Closes the front of an instrument's chassis and carries its door. Outer face x = 0; x back, y left, z up from the bench.

- Cover sliding over it: inside 337 wide, top z 488.5, corners 14.5.
- Wall nuts, M4: y ±117, z 45, 232.
- Front moulding, 4.2 mm screws: y ±157, z 38, 230, 468.
- Door, 2 kg: bracket screws M4 at y 142, z 297, 427. Hinge arms sweep y 105 to 160, z 269 to 279 and 445 to 455.
- Door latch: x 11, y -156, z 310, two M3 screws 12 apart; passage z 302 to 318.
- Passages: drawer y ±101, z 142 to 172.5, posts y ±86 to z 179; inner cover y ±90, z 197 to 254; lamp y -2 to 104, z 312 to 430.
- Switch terminals, 6 mm wide, pass at y -146, z 154 and y -153, z 345. Cable grommet, 25 mm: y 146, z 154.
- Air for a 120 mm fan, low; more for supply and lamp.
- 1,200 yearly.

So many openings leave little plain sheet, so stiffness has to come from the edges. The panel is 2 mm DC01 steel, 336 wide and 473 high, with 20 mm folds along the top and both sides. Laser cutting makes every opening in the same pass as the outline, and needs no tool of its own.

The right-hand fold has a second job: the door latch stands on it, on two pressed-in standoffs.

Low down, 18 slots of 7 x 80 mm give about 99 cm² of air inlet, close to the 105 cm² opening of a 120 mm fan's frame. Three more feed the power supply and eleven sit beside the lamp opening. They are upright, with 4 mm bars between.

Switch holes are 13 mm, so the 6 mm terminals and their leads pass freely and only the moulding locates the switches. Black powder coating hides the panel behind the vents and protects the cut edges.

CAD program (CadQuery, mm):

```python
"""Front panel."""

import cadquery as cq

WIDTH, TOP, BOTTOM, CORNER = 340, 490, 12, 16
COVER_T = 1.5
SEAM = 0.5
GAP = 1
BAND_Z = 154
KEYHOLE_Z = 310
KEY_Y = 146
SHEET = 2
LEG = 20
BASE_Z = 15
FLANGE_Y = 117
GROMMET_D = 25
SUPPLY_Z = 88
LINER_X = -26.7
HINGE_Y = 157
HINGE_Z0 = 272
HINGE_Z1 = 452
HINGE_T = 4
TAIL_L = 56
LATCH_REACH = 38
LATCH_T = 3
PLAY = 0.5
TRAY_Z1 = 166
TONGUE_T = 3
POST_Y = 86
PIN_Z = 173
LID_Z = 195
STANDOFF = 12
MID_Z = (TOP + BOTTOM) / 2
DRAWER_WAY = [(-101, 101, 142, 172.5), *[(y - 6, y + 6, TRAY_Z1, PIN_Z + 7) for y in (-POST_Y, POST_Y)]]
NECK_ZS = (HINGE_Z0, HINGE_Z1 - HINGE_T)
NECK_WAYS = [(z - 3, z + HINGE_T + 3) for z in NECK_ZS]
BACK = (1, 0, 0)
UP = (0, 0, 1)
BOTH = (-1, 1)

# Places (y, z) on the sheet
SWITCHES = [(-KEY_Y, BAND_Z), (-153, 345)]
FRONT_SCREWS = [(s * FLANGE_Y, z) for s in BOTH for z in (45, 232)]
BRACKET_SCREWS = [(142, HINGE_Z0 + 25), (142, HINGE_Z1 - 25)]
BEZEL_SCREWS = [(s * 157, z) for s in BOTH for z in (38, 230, 468)]


def pad(w, l, r, y, z, n=1):
    """A row of n rounded rectangles, 11 apart and as thick as the sheet, centred on (y, z)."""
    return (
        cq.Workplane("YZ", origin=(0, y, z))
        .rarray(11, 1, n, 1)
        .rect(w, l)
        .extrude(SHEET)
        .edges("|X")
        .fillet(r)
    )


def flange(body, middle, out, up, length, leg=LEG, t=SHEET):
    """Folds an edge at a radius of one thickness, with a relief at each end. middle lies on the outer corner."""
    plane = cq.Plane(middle, out, cq.Vector(*out).cross(cq.Vector(*up)))
    relief = cq.Workplane(plane).center(-1.5 * t, t / 2).rect(3 * t, t).extrude(length / 2 + t, both=True)
    fold = (
        cq.Workplane(plane)
        .moveTo(-3 * t, 0)
        .lineTo(-2 * t, 0)
        .tangentArcPoint((0, 2 * t), relative=False)
        .lineTo(0, leg)
        .lineTo(-t, leg)
        .lineTo(-t, 2 * t)
        .tangentArcPoint((-2 * t, t), relative=False)
        .lineTo(-3 * t, t)
        .close()
        .extrude(length / 2, both=True)
    )
    return body.cut(relief).union(fold)


# An end panel that fits inside the cover, folded inward at its top and sides
w, top = WIDTH - 2 * (COVER_T + SEAM), TOP - COVER_T - SEAM
panel = pad(w, top - BASE_Z, CORNER - COVER_T - SEAM, 0, (top + BASE_Z) / 2)
panel = flange(panel, (0, 0, top), UP, BACK, 280)
for s in BOTH:
    panel = flange(panel, (0, s * w / 2, MID_Z), (0, s, 0), BACK, 410)

for y0, y1, z0, z1 in (
    *DRAWER_WAY,
    (-90, 90, LID_Z + TONGUE_T - GAP, 254),
    (-2, 104, 312, 430),
    (-159.5, -149.5, KEYHOLE_Z - 8, KEYHOLE_Z + 8),
    *[(HINGE_Y - TAIL_L + 4, HINGE_Y + 3, *way) for way in NECK_WAYS],
):  # drawer, heated cover, lamp, latch, hinges
    panel = panel.cut(pad(y1 - y0, z1 - z0, 1.5, (y0 + y1) / 2, (z0 + z1) / 2))

# Vents: low, supply, high
panel = (
    panel.cut(pad(7, 80, 3, 0, 85, 18))
    .cut(pad(7, 80, 3, 142, SUPPLY_Z, 3))
    .cut(pad(7, 60, 3, -75, 420, 11))
)

# Screws, switches and grommet
panel = (
    panel.copyWorkplane(cq.Workplane("YZ"))
    .pushPoints(FRONT_SCREWS + BEZEL_SCREWS + BRACKET_SCREWS)
    .circle(4.8 / 2)
    .cutBlind(SHEET)
    .pushPoints(SWITCHES)
    .circle(13 / 2)
    .cutBlind(SHEET)
    .pushPoints([(KEY_Y, BAND_Z)])
    .circle(GROMMET_D / 2)
    .cutBlind(SHEET)
)

# Latch screws, through the side flange
latch_screws = (
    cq.Workplane(
        "XZ",
        origin=(LINER_X - PLAY + LATCH_REACH, STANDOFF + COVER_T + SEAM - WIDTH / 2 + LATCH_T, KEYHOLE_Z),
    )
    .rarray(1, 12, 1, 2)
    .circle(4.2 / 2)
    .extrude(20)
)

result = panel.cut(latch_screws)
```
